- A driverless cart needs a hoop round its nose that yields when it touches someone and works a switch at either end.
- Datum: the line through the two end fixings, on the cart's middle; heights from the floor.
- Ends: two hinged steel leaves, faces 349 mm to each side, splayed 8 degrees outward toward the front. Each has M5 threads at heights 68 and 129.
- Inside: a steering fork sweeps a radius of 325 about a pivot 46 ahead of the datum. After contact the cart needs 135 mm to stop with the fork straight, 105 with it turned 37 degrees.
- Above: an arm passes at height 185. Below: floor.
- Rubber trims, made for 1 mm sheet, grip both edges 16 deep and reach 12 beyond them.
- It must spring back after being pressed flat against a wall.
- 300 a year.

Springing back from a flat wall decides the material. The hoop's radius is 369 mm, so flattening 1 mm strip strains it to 190,000 x 0.5/369 = 257 MPa. Mild steel yields at 235 and would keep the dent; spring-hard 301 stainless stays well inside its range.

The strip is laser-cut with its four 5.5 mm holes and rolled to an arc of 196 degrees. The extra 16 degrees let both straight tails run in at the leaves' 8 degree splay. Each tail goes 8 mm past its screws.

The front of the hoop lies 538 mm ahead of the fixings. Fork and pivot take 46 + 325 = 371, which leaves 167 mm for the 135 needed to stop. With the fork turned 37 degrees about 120 remain, for 105.

It stands from 37 to 163 mm above the floor. With the trims on, that becomes 25 to 175, clear of the floor and 10 below the arm.

CAD program (CadQuery, mm):

```python
"""Bumper band. The origin is the arc's centre at floor level, 169 ahead of the line through the end fixings; x runs rearward, y to the cart's right, z up."""

import math
import cadquery as cq


def polar(radius, angle, centre=(0, 0)):
    return centre[0] + radius * math.cos(math.radians(angle)), centre[1] + radius * math.sin(math.radians(angle))


HOOP_Y, HOOP_FLARE, HOOP_RUN, HOOP_T, HOOP_Z0, HOOP_Z1 = 349, 8, 119, 1, 37, 163  # HOOP_Y places the screws, from the cart's middle; HOOP_RUN is the straight from them to the arc
HOOP_R = (HOOP_Y + HOOP_RUN * math.sin(math.radians(HOOP_FLARE))) / math.cos(math.radians(HOOP_FLARE))
HOOP_SCREW_Z = (68, 129)


def tail_end(radius, s):
    """The end of the straight tail, on the side s of the cart."""
    return polar(HOOP_RUN + 8, -s * HOOP_FLARE, polar(radius, s * (90 - HOOP_FLARE)))


outer = HOOP_R + HOOP_T
band = (
    cq.Workplane("XY", origin=(0, 0, HOOP_Z0))
    .moveTo(*tail_end(outer, 1))
    .lineTo(*polar(outer, 90 - HOOP_FLARE))
    .threePointArc((-outer, 0), polar(outer, HOOP_FLARE - 90))
    .lineTo(*tail_end(outer, -1))
    .lineTo(*tail_end(HOOP_R, -1))
    .lineTo(*polar(HOOP_R, HOOP_FLARE - 90))
    .threePointArc((-HOOP_R, 0), polar(HOOP_R, 90 - HOOP_FLARE))
    .lineTo(*tail_end(HOOP_R, 1))
    .close()
    .extrude(HOOP_Z1 - HOOP_Z0)
)

# screw holes, drilled square to each tail from outside
for s in (-1, 1):
    way = polar(1, s * (90 - HOOP_FLARE))
    face = cq.Plane(origin=(*polar(outer, s * (90 - HOOP_FLARE)), 0), xDir=(0, 0, 1), normal=(*way, 0))
    screws = (
        cq.Workplane(face)
        .pushPoints([(z, s * HOOP_RUN) for z in HOOP_SCREW_Z])
        .circle(5.5 / 2)
        .extrude(HOOP_T, both=True)
    )
    band = band.cut(screws)

result = band
```
